A solenoid tube full of hydraulic oil is closed at its outer end by this part, which also guides the plunger for shifting the valve by hand. Quantity: 3,000 a year.

Zero is the shoulder inside the tube, outward positive.

- Tube: 16.5 mm bore from the shoulder outward. After assembly its rim is rolled in over the part, between 11.5 and 14.5, leaving a 14 mm hole. An O-ring 14 × 1.5 seals the bore.
- Plunger: 7.94 mm shank, put in from the inside with its O-ring, 5.5 × 1.5, already on. Its 11 mm head rests against the part's inner face at 0. It is pushed in by 3 mm, and its O-ring then works between 5 and 10.
- Coil nut: a 14.5 mm hole, starting at 16.5.

With a blocked return line the oil reaches 207 bar. The outer end gets rain and hosing.

Two O-rings have to seal here, one standing still and one sliding, and both need an even squeeze. I therefore turn the outside and ream the bore in one chucking, which keeps them concentric. 11SMnPb30 cuts cleanly for that.

The outside is 16.46 mm. Its groove is 14 mm in diameter and 2 wide, centred 2.5 mm from the inner face. That leaves 1.25 mm for a 1.5 mm cord, a 17% squeeze. The plunger's bore is 8 mm, and gives its ring the same. At the inner end the bore opens to 9 mm, because the ring is 8.5 mm over its outside before it goes in and would be cut by a sharp edge.

At 207 bar the oil pushes outward with 20.7 × 214 mm² = 4.4 kN. The rolled rim takes this on the step from 16.46 to 14 mm: 59 mm², or 75 MPa.

The 14 mm nose comes out through the rim to 15.5. As it meets the weather, it is zinc plated.

The part in build123d (millimetres):

```python
"""Plunger guide. Z points outward, and the shoulder inside the tube is at z = 60."""

from collections import namedtuple
from build123d import *

Seal = namedtuple("Seal", "bore cord seat depth")  # an O-ring and its recess
LEAD_ANGLE = 30
UNDER = Rot(180, 0, 0)
PILOT_STROKE = 3
PLUNGER_D = 8
TUBE_END = 75.5
SPIGOT_PLAY = 0.04
POLE_Z = 26
SHIM_T = 0.5
ARMATURE_Z = POLE_Z + SHIM_T + PILOT_STROKE
ARMATURE_L = 28
PLUNGER_HEAD = 2.5
PLUNGER_LEAD = 9
TUBE_FLOOR = ARMATURE_Z + ARMATURE_L + PLUNGER_HEAD
GUIDE_SEAL = Seal(14, 1.5, 16.5, 2)
GUIDE_SEAL_Z = 62.5
GUIDE_NOSE = 14
LIP_Z = 72
CUT = Mode.SUBTRACT


def turned(profile):
    """A solid of revolution about Z through (diameter, z) points."""
    with BuildPart() as part:
        with BuildSketch(Plane.XZ):
            Polygon(*[(d / 2, z) for d, z in profile], align=None)
        revolve(axis=Axis.Z)
    return part.part


def shaft(profile):
    return turned([(0, profile[0][1]), *profile, (0, profile[-1][1])])


def ring(outer, bore, length, z=0):
    return turned([(bore, z), (outer, z), (outer, z + length), (bore, z + length)])


GUIDE_SHOULDER = [(GUIDE_SEAL.seat - 1, LIP_Z), (GUIDE_NOSE, LIP_Z), (GUIDE_NOSE, TUBE_END - 0.5), (GUIDE_NOSE - 1, TUBE_END)]
GUIDE_OUTSIDE = [(GUIDE_SEAL.seat - SPIGOT_PLAY, TUBE_FLOOR), (GUIDE_SEAL.seat - SPIGOT_PLAY, LIP_Z - 0.5), *GUIDE_SHOULDER]


def seal_groove(seal, z):
    add(ring(seal.seat, seal.bore, seal.depth, z - seal.depth / 2), mode=CUT)


with BuildPart() as guide:
    add(shaft(GUIDE_OUTSIDE))
    seal_groove(GUIDE_SEAL, GUIDE_SEAL_Z)
    with Locations(Pos(0, 0, TUBE_FLOOR) * UNDER):  # with a lead-in for the O-ring
        CounterSinkHole(PLUNGER_D / 2, PLUNGER_LEAD / 2, counter_sink_angle=2 * LEAD_ANGLE)

result = guide.part
```
